Two of these locate a tool plate on a robot's master plate each time they dock, so we need 2,000 a year. Datum: the joint face between the plates.

- Master side: a hardened bush, bore 12.69, 28 mm deep; its mouth is eased, so it supports the pin from 0.7 mm below the face. Below its floor is an M6 thread, 12 deep, on the same axis.
- Tool side: a hardened bush, bore 12.69, its mouth opened by 1 mm a side at 45°. It ends at 22 mm; a Ø19 hole continues to 39 mm. One of the two tool bushes has a slot for a bore, 0.3 mm longer toward the other bush, for plates that differ in pitch or warmth.

The plates may arrive 2 mm out of line, and must end within 0.05 mm either way. In service the joint's twist puts up to 12.3 kN sideways on each pin, close to the face. Fitters must be able to change a worn pin from the front, with the master still on the robot. Expect light grease and weld-shop dust.

Capture and accuracy need different shapes on one pin. The shank is 12.66 mm, giving 0.03 mm of play, and stays straight to 12 mm above the face. From there it tapers to 9.5 mm near the tip, so the bush's 14.7 mm mouth catches an error of 2.6 mm. The pin stands 29 mm out.

With 12.3 kN at the middle of the straight engagement, 7.3 mm from the support, bending is 90 Nm / 197 mm³ = 455 MPa. That and the wear call for 440C: turned, hardened through, and ground on the flank.

For removal from the front, a 4 mm hole runs right through. The lower end is tapped M6 for a set screw, bonded in, whose other end enters the master's thread. A hex key down the hole turns screw and pin together, and draws the pin to its floor.

The part in OpenSCAD (millimetres):

```openscad
// Alignment pin.

$fn = 96;
eps = 0.01;

EDGE = 0.5;
M6 = 6;
M6_PITCH = 1;
M6_CORE = 5;
PIN_D = 12.7;
PIN_H = 29;
PIN_STRAIGHT = 12;
PIN_TIP_D = 9.5;
PIN_NOSE = 1.5;
PIN_KEY_HOLE = 4;
PIN_PLAY = 0.04;
PIN_BUSH_L = 28;
STUD_THREAD = 11.5;

SHANK_R = (PIN_D - PIN_PLAY) / 2;
PIN_FLANK = [
    [PIN_TIP_D / 2 - PIN_NOSE, PIN_H],
    [PIN_TIP_D / 2, PIN_H - PIN_NOSE],
    [SHANK_R, PIN_STRAIGHT],
    [SHANK_R, EDGE - PIN_BUSH_L]
];

// Bores upwards from the origin
module bored(d, depth) {
    translate([0, 0, -eps])
        cylinder(d = d, h = depth + eps);
}

module tapped(size, pitch, core, depth) {
    bored(size, depth);
    bored(core, depth + 3 * pitch);
}

module pin() {
    difference() {
        rotate_extrude()
            polygon(concat(
                [[0, PIN_H]],
                PIN_FLANK,
                [[SHANK_R - EDGE, -PIN_BUSH_L], [0, -PIN_BUSH_L]]
            ));
        translate([0, 0, -PIN_BUSH_L]) {
            bored(PIN_KEY_HOLE, PIN_H + PIN_BUSH_L + eps); // a hex key reaches the set screw through it
            tapped(M6, M6_PITCH, M6_CORE, STUD_THREAD);
        }
    }
}

pin();
```
